- Holds up a paper oil filter from inside, hangs it from the cap, and houses the valve that bypasses it. z = 0 on the bowl's rim, up positive.
- Cap (PA6-GF30): a collar 25.6 to 35 mm across at z = 44.5, with a wedge groove 2.3 deep on a 30.3 mm circle. Permanent joint.
- Cartridge: from z = -77 to 38, bore 31 to 32 mm, with felt seals in 4 mm end discs. It must pull off by hand.
- An outlet spigot in the bowl ends at z = -66.
- Valve: seat ring 27 mm across, 4 thick, its lower face at z = 36, welded into the tube ultrasonically; the spring, 11 mm outside, ends at z = 19.5. Dirty oil arrives above the cartridge and clean oil leaves downward.
- Pressure drop up to 2.5 bar inward; hot oil, 150 °C.
- 100,000 a year.

It must weld to the cap, so it is PA6-GF30 too, with a 2 mm tongue on its top ring for a spin weld. A tongue that only matches the flanks of the cap's groove leaves nothing to melt. This one is 0.12 mm fuller on each flank, so that it sinks the last 0.45 mm as it welds.

The tube is moulded lying down. The mould's halves then form all the windows without undercuts, and two slides form the long bore and the valve chamber. Nine pairs of windows, 18 x 5 mm, let clean oil in, and a shallow groove round the tube at each pair leads it there from all sides.

The body is 30.6 mm across, so it slips into a 31 mm bore. Near the top a 32.3 mm land seals the felt under a 38 mm flange, and a low bead, 33.5 mm across, lets the end disc snap on and pull off.

Above the flange two 18 x 3 mm windows admit dirty oil to the valve. The seat ring rests on a ledge at z = 36. Its pocket is 27 mm wide, no less than the ring, so 1.5 mm of the ring's rim must be moulded 0.12 mm fuller all round, to melt as the ring is welded in. The model still lacks this fuller rim. A web at z = 19.5 carries the spring, and six 5 mm holes through it pass the oil to the bore. The tube ends at z = -64, 2 mm clear of the spigot.

The part in FreeCAD (millimetres):

```python
"""Support tube."""

import math

import FreeCAD as App
import Part
from FreeCAD import Vector

DRAFT = 1.5
RIM_X = 69
CARTRIDGE_BORE = 31
CARTRIDGE_L = 115
CARTRIDGE_X = -8
END_DISC = 4
SPIGOT_D = 32.3
TUBE_TOP, TUBE_END, TUBE_FLANGE_D, TUBE_BEAD, WELD_D, WELD_BORE, TONGUE = 44.5, -64, 38, 0.6, 33, 27.6, 2  # a tongue on the tube's top ring is spin welded into the cap
WINDOWS, WINDOW_PITCH, WINDOW, WINDOW_GROOVE, BYPASS_WINDOW = 9, 9, (18, 5), 28.4, (18, 3)  # in the support tube
PASSAGE_COUNT, PASSAGE_R, PASSAGE_D = 6, 9.4, 5
BYPASS_Z, BYPASS_SEAT_D, BYPASS_SEAT_L = 36, 27, 4
SPRING_D = 11
SPRING_SEAT = 16.5
MELT = 0.12  # the tongue is so much fuller on each flank than the cap's groove, and melts in the weld


def slope(degrees):
    return math.tan(math.radians(degrees))


def turned(*points):
    """A body of revolution about z from (radius, z) points."""
    outline = [Vector(r, 0, z) for r, z in points]
    face = Part.Face(Part.makePolygon(outline + outline[:1]))
    return face.revolve(Vector(0, 0, 0), Vector(0, 0, 1), 360)


def window(size, z):
    width, height = size
    return Part.makeBox(TUBE_FLANGE_D, width, height, Vector(-TUBE_FLANGE_D / 2, -width / 2, z))


def weld_tongue():
    # A wedge with 15 degree flanks
    middle, foot, tip = (WELD_D + WELD_BORE) / 4, 1.1 + MELT, 1.1 + MELT - TONGUE * slope(15)
    return turned((middle - foot, TUBE_TOP), (middle + foot, TUBE_TOP), (middle + tip, TUBE_TOP + TONGUE), (middle - tip, TUBE_TOP + TONGUE))


def tube_cores():
    # The valve chamber with its passages, and the long bore
    web, seat_top = BYPASS_Z - SPRING_SEAT, BYPASS_Z + BYPASS_SEAT_L
    chamber = turned((0, TUBE_TOP), (WELD_BORE / 2, TUBE_TOP), (BYPASS_SEAT_D / 2, seat_top), (BYPASS_SEAT_D / 2, BYPASS_Z), (12.3, BYPASS_Z), (12.1, web + 1),
                     (SPRING_D / 2 + 0.5, web + 1), (SPRING_D / 2 + 0.3, web), (0, web))
    passages = []
    for k in range(PASSAGE_COUNT):
        angle = 2 * math.pi * k / PASSAGE_COUNT
        foot = Vector(PASSAGE_R * math.cos(angle), PASSAGE_R * math.sin(angle), web - 2)
        passages.append(Part.makeCone(PASSAGE_D / 2, PASSAGE_D / 2 + 3 * slope(DRAFT), 3, foot))
    bore_top = web - 2
    bore = turned((0, TUBE_END), (12 + (bore_top - TUBE_END) * slope(0.6), TUBE_END), (12, bore_top), (0, bore_top))
    return [chamber, *passages, bore]


def tube_outside():
    # The cartridge's end disc snaps over a bead and seals on the land under the flange. A groove leads the oil round to each pair of windows
    land, body, top = SPIGOT_D / 2, CARTRIDGE_BORE / 2 - 0.2, CARTRIDGE_X + CARTRIDGE_L - RIM_X
    bead, disc, seat_top = land + TUBE_BEAD, top - END_DISC, BYPASS_Z + BYPASS_SEAT_L
    tube = turned((0, TUBE_END), (body - 0.6, TUBE_END), (body, TUBE_END + 2), (body, disc - 7), (bead, disc - 1.4), (bead, disc - 0.7), (land, disc - 0.2), (land, top),
                  (TUBE_FLANGE_D / 2, top), (TUBE_FLANGE_D / 2, seat_top), (WELD_D / 2, seat_top), (WELD_D / 2, TUBE_TOP), (0, TUBE_TOP))
    for k in range(WINDOWS):
        z = TUBE_END + 4 + k * WINDOW_PITCH
        tube = tube.cut(window(WINDOW, z))
        groove = Part.makeCylinder(TUBE_FLANGE_D / 2, WINDOW[1], Vector(0, 0, z)).cut(
            Part.makeCylinder(WINDOW_GROOVE / 2, WINDOW[1], Vector(0, 0, z))
        )
        tube = tube.cut(groove)
    return tube.cut(window(BYPASS_WINDOW, seat_top))


tube = tube_outside().fuse(weld_tongue())
for core in tube_cores():
    tube = tube.cut(core)

result = tube.removeSplitter()
Part.show(result)
```
